The belt of a linear axis is tensioned by screws that stand out of a plate on the end of its body, and these need a cover against paper dust and fingers that comes off with a tool; 500 a year. From the body's end face, underside and middle plane, the plate is 12 mm thick, 134.4 mm wide and reaches from 3.2 to 62 mm up, with an M3 thread in each side edge, 6 mm along and 28.3 mm up. The longest screw can stand 13 mm out of the plate, a 90 mm wide strip clamp lies on the plate's top and reaches 64.45 mm up, the body is 140 mm wide, and nothing may stand out more than 30 mm from its end or touch the machine frame at its underside.

The cover carries no load, only closes the end, so it is a moulded ABS cap that slips over the plate.

It is 28 mm deep, inside the 30 mm allowed. With a 2 mm end wall, 14 mm remain beyond the plate, 1 mm more than the longest screw needs. The rim has 0.3 mm of room to each side of the plate, so the plate itself locates it.

The side walls are 2.5 mm thick, because each takes a countersunk M3 head that goes 1.7 mm deep. Top and bottom are 2 mm. Half a degree of draft lets the cap leave the mould, and the two side holes are drilled afterwards, which saves side cores.

A notch 92 mm wide and 12 mm deep in the top clears the strip clamp. The lower edge stays 0.8 mm above the frame.

The part in build123d (millimetres):

```python
"""End cover."""

import math
from dataclasses import dataclass
from build123d import *

HANGS = (Align.CENTER, Align.CENTER, Align.MAX)
PITCH = {3: 0.5, 4: 0.7, 5: 0.8, 6: 1}


@dataclass
class Holes:
    """Like holes in the face that looks along `way`. A blind thread's core goes three pitches deeper, or on as a passage."""
    way: tuple
    at: list
    d: float
    depth: float
    kind: str = "drill"  # or tap, ream
    blind: bool = False
    bore: tuple = (0, 0)  # counterbore: diameter, depth
    sink: float = 0
    passage: float = 0  # depth from the face


def pm(half, middle=0):
    return [middle - half, middle + half]


def grid(*axes):
    xs, ys, zs = (a if isinstance(a, list) else [a] for a in axes)
    return [(x, y, z) for x in xs for y in ys for z in zs]


HALF = 70
BODY_TOP = 64.5
BODY_R = 5
AXIS_Z = 28.3
SKIN = 2.5
STRIP_Z = 62
MOULD_WALL = 2
DRAFT = 1
STRIP_W = 90
END_COVER_Z = 0.8
PLATE_T = 12
END_COVER_L = 28
END_COVER_HOLES = [Holes((s, 0, 0), grid(s * (HALF - 0.1), -PLATE_T / 2, AXIS_Z), 3.4, 3, sink=6.8) for s in pm(1)]


def drill(*groups):
    for h in groups:
        with Locations(*[Plane(p, z_dir=h.way) for p in h.at]):
            Cylinder(h.d / 2, h.depth, align=HANGS, mode=Mode.SUBTRACT)
            if h.blind:
                core, more = {"tap": (h.d - PITCH.get(h.d, 0), 3 * PITCH.get(h.d, 0)), "ream": (h.d - 0.2, 1), "drill": (h.d, 0)}[h.kind]
                deep = h.passage or h.depth + more
                Cylinder(core / 2, deep, align=HANGS, mode=Mode.SUBTRACT)
                with Locations((0, 0, -deep)):
                    Cone(0, core / 2, 0.3 * core, align=HANGS, mode=Mode.SUBTRACT)
            if h.bore[0]:
                Cylinder(h.bore[0] / 2, h.bore[1], align=HANGS, mode=Mode.SUBTRACT)
            if h.sink:
                Cone(h.d / 2, h.sink - h.d / 2, h.sink - h.d, mode=Mode.SUBTRACT)


def panel(us, vs, radius=0, mode=Mode.ADD):
    size = abs(us[1] - us[0]), abs(vs[1] - vs[0])
    with Locations((sum(us) / 2, sum(vs) / 2)):
        RectangleRounded(*size, radius, mode=mode) if radius else Rectangle(*size, mode=mode)


def corners(sketch, *points):
    return [v for v in sketch.vertices() if any(math.dist((abs(v.X), v.Y), p) < 0.01 for p in points)]


def body_outline(half, bottom, top, radius, bevel):
    with BuildSketch() as outline:
        panel(pm(half), (bottom, top))
        fillet(corners(outline, (half, top)), radius)
        chamfer(corners(outline, (half, bottom)), bevel)
    return outline.sketch


def end_cover_outside():
    with BuildPart() as cover:
        with BuildSketch(Plane.XZ):
            add(body_outline(HALF, END_COVER_Z, BODY_TOP, BODY_R, 2))
        extrude(amount=END_COVER_L, taper=DRAFT / 2)
    return cover.part


screw_holes = END_COVER_HOLES

with BuildPart() as cover:
    add(end_cover_outside())
    with BuildSketch(Plane.XZ):
        panel(pm(HALF - SKIN), (END_COVER_Z + MOULD_WALL, BODY_TOP - MOULD_WALL), 3)
    extrude(amount=END_COVER_L - MOULD_WALL, taper=DRAFT / 2, mode=Mode.SUBTRACT)
    fillet(cover.edges().group_by(Axis.Y)[1], 0.6)
    with BuildSketch(Plane.XZ):
        panel(pm(STRIP_W / 2 + 1), (STRIP_Z, BODY_TOP + 1))  # notch for the strip clamp
    extrude(amount=PLATE_T, taper=DRAFT, mode=Mode.SUBTRACT)
    drill(*screw_holes)

result = cover.part
```
